- The fixed catch on an oven's cabinet, which the door's latch pulls against.
- Datum: front face of the cabinet's front frame, at the latch's height. The frame is 1.21 mm steel and holds the keeper.
- The latch's pawl is a sector 6.35 mm thick with a 24 mm reach. It turns about an axis square to the frame, 20 mm to one side of the keeper. When latched, its front face lies 21.5 mm ahead of the datum.
- A door that only leans on its gasket stands about 12 mm ajar. The keeper must then block the pawl, so that the handle can't look shut.
- It enters the door through an opening 34 mm wide and 64 mm high.
- The latched door pulls it forward with up to 75 N, plus the door seal's push. A forced handle presses it sideways.
- 600 a year.

The pawl has to pass behind something and pull on it, so the keeper is a flat loop standing out through the frame. Laser cutting gives the whole shape without a bend.

The loop's opening is 45 mm high; the pawl sweeps about 15 mm to each side of the middle there, so it enters freely. Its front bar is 7 mm deep in the middle. Together with the 6.35 mm pawl that blocks the latch up to 13 mm ajar, which covers a door leaning on its gasket. The bar's inside has a crown, 18 mm long and 1.5 mm proud, for the pawl's face to ride on.

Pulled forward, the bar sees 75 x 45/4 ÷ 21.7 mm³ = 39 MPa from the 75 N alone. The door seal's push comes on top, but the bar yields only at 355 x 21.7 x 4/45 = about 680 N in all. A forced handle is harsher, as it bends the loop across its 2.66 mm thickness. That is why it is S355 and not soft sheet steel.

Behind the frame the foot is 72 mm high against 56 in front. Its shoulders bear on the frame's back, so the welds don't carry the pull alone.

CAD program (FreeCAD, mm):

```python
"""Keeper. A loop that stands through the front frame; x = 0 is the frame's back, where its shoulders are welded.
Its bar stops the pawl of a door that only leans on the gasket, so that the handle can't come upright."""

import FreeCAD as App
import Part
from FreeCAD import Vector

SHEET = 1.21
FRAME_X = 64
KEEPER_T = 2.66
KEEPER_H = 56
KEEPER_BAR = 5.5
KEEPER_FOOT = (12, 72)
KEEPER_CROWN = (1.5, 9, 4)  # inside the bar, for the pawl's face to ride on: rise, half length, flank
PAWL_X = 42.5

reach, (rise, half, flank), side = FRAME_X + SHEET - PAWL_X, KEEPER_CROWN, KEEPER_H / 2 - KEEPER_BAR
bottom = -KEEPER_T / 2


def upright(shape):
    return [e for e in shape.Edges if e.BoundBox.ZLength > KEEPER_T / 2]


edge = [(-reach, half), (-reach - rise, half + flank), (-reach - rise, side), (-4, side)]
points = [Vector(x, -y, bottom) for x, y in edge] + [Vector(x, y, bottom) for x, y in edge[::-1]]
opening = Part.Face(Part.makePolygon(points + points[:1])).extrude(Vector(0, 0, KEEPER_T))
opening = opening.makeFillet(2.5, upright(opening))

length = reach + rise + KEEPER_BAR
outline = Part.makeBox(length, KEEPER_H, KEEPER_T, Vector(-length, -KEEPER_H / 2, bottom))
outline = outline.makeFillet(5, [e for e in upright(outline) if e.CenterOfMass.x < -length / 2])
foot = Part.makeBox(*KEEPER_FOOT, KEEPER_T, Vector(0, -KEEPER_FOOT[1] / 2, bottom))

result = outline.fuse(foot).removeSplitter().cut(opening)
Part.show(result)
```
